Two electronics cases hang on a drone's arm, one at each side. Design the bracket that carries them. Four of these, two on the arm's top face and two on its underside, hold one pair of cases. That makes 720 a year.

The arm is a box tube 120 wide with a 2 mm wall. On its centreline it has a 3.4 pilot hole for one 4.2 self-tapping screw, and the rest of the contact may be glued. The cases' top and bottom faces lie level with the arm's. Each has an M5 thread there, 94 from the arm's centreline.

A case weighs about 2.4 kg and hangs on four such points, so each sees some 6 N at rest, plus the shaking of the rotors. Rain and downwash reach everything. All screws go in from outside.

At 720 a year the part should need no more than a saw cut and three holes. A 6063 channel of 20 x 20 x 1.5 gives that.

The load is small, but the screw stands 34 outside the arm's edge, and a flat strip of 1.5 would shake there. The channel's two upright walls stiffen the overhang. Its flat back lies on the arm and on both cases, which are level, so it needs no bend or packing. The same back gives about 100 x 20 mm of glue area on the arm, between its rounded corners.

The piece is 212 long and ends 12 past the case screws. Those pass 5.5 holes at ±94, and a 4.5 hole in the middle takes the self-tapping screw. The 17 mm between the walls leaves room for the screw heads and a key. The open ends let rain run off.

CAD program (build123d, mm):

```python
"""Inverter yoke."""

from functools import cache
from build123d import *

CASE_Y = 122
YOKE = (20, 20)
YOKE_T = 1.5
YOKE_L = 212
YOKE_SCREW_Z = 28
CLEAR = {3: 3.4, 4: 4.5, 5: 5.5, 6: 6.6, 8: 9, 10: 11, 12: 13}
RISING, HANGING, CUT = (Align.CENTER, Align.CENTER, Align.MIN), (Align.CENTER, Align.CENTER, Align.MAX), Mode.SUBTRACT
BOTH = (1, -1)


def spots(points, z=0):
    return [Pos(x, y, z) for x, y in points]


def holes(d, places, depth):
    """Plain holes, each from its place against that place's +z."""
    with Locations(*places):
        Cylinder(d / 2, depth, align=HANGING, mode=CUT)


YOKE_SCREWS = spots([(s * (CASE_Y - YOKE_SCREW_Z), 0) for s in BOTH], YOKE_T)


@cache
def make_inverter_yoke():
    """A channel across the arm; two above and two below carry both cases."""
    with BuildPart() as yoke:
        Box(YOKE_L, *YOKE, align=RISING)
        with Locations(Pos(0, 0, YOKE_T)):
            Box(YOKE_L, YOKE[0] - 2 * YOKE_T, YOKE[1], align=RISING, mode=CUT)
        holes(CLEAR[5], YOKE_SCREWS, YOKE_T)
        holes(CLEAR[4], [Pos(0, 0, YOKE_T)], YOKE_T)
    return yoke.part


result = make_inverter_yoke()
```
